- Passes a coil spring's push to the end of a small air cylinder's rod, and keeps the spring centred on it.
- Datum: the shoulder near the rod's end, 9 mm across. Beyond it the rod has a tip 6.5 mm in diameter and 5 mm long.
- Spring: 12 mm outside, 1.6 mm wire, pushing with 76 to 115 N toward the shoulder. The push never drops to zero.
- The rod moves 6 mm, some two million times.
- The rod's 10 mm gland has to slide on over the tip before this part is fitted.
- Room: a bed 19 mm wide, with a cover 7 mm below the rod's axis.
- Coolant may reach it. One per unit, 200 a year.

The spring needs a seat wider than the rod, but the gland has to pass over the rod first. A loose cap on the tip solves both, and needs no fastening because the spring always presses it home.

I turn and drill it from 303 stainless bar, which cuts easily and does not rust. The bore is 6.6 mm, an easy slip fit on the tip, with a chamfered mouth to clear the corner at the shoulder.

The flange is 12 mm across, like the spring, and leaves 1 mm to the cover below. It is 1 mm thick. The wire presses only about 0.8 mm outside the shoulder's edge, so 115 N bends it with roughly 20 MPa. The 8.5 mm spigot sits inside the spring's 8.8 mm bore and centres it. The whole cap is 5 mm long, the same as the tip.

The model, in CadQuery:

```python
"""Spring retainer."""

import cadquery as cq

ROD_END = 57
ROD_TIP = 62
TIP_D = 6.5
CUP_D, CUP_T, CUP_SPIGOT_D, CUP_L, CUP_BORE = 12, 1, 8.5, ROD_TIP - ROD_END, TIP_D + 0.1  # the closing spring's retainer, on the rod's tip
CUP_OUTSIDE = [(CUP_SPIGOT_D / 2 - 0.4, CUP_L), (CUP_SPIGOT_D / 2, CUP_L - 0.4), (CUP_SPIGOT_D / 2, CUP_T), (CUP_D / 2, CUP_T)]
CUP_MOUTH = [(CUP_BORE / 2 + 0.4, 0), (CUP_BORE / 2, 0.4)]

retainer = (
    cq.Workplane("XZ")
    .polyline([*CUP_OUTSIDE, (CUP_D / 2, 0), *CUP_MOUTH, (CUP_BORE / 2, CUP_L)])
    .close()
    .revolve(360, (0, 0, 0), (0, 1, 0))
)

result = retainer
```
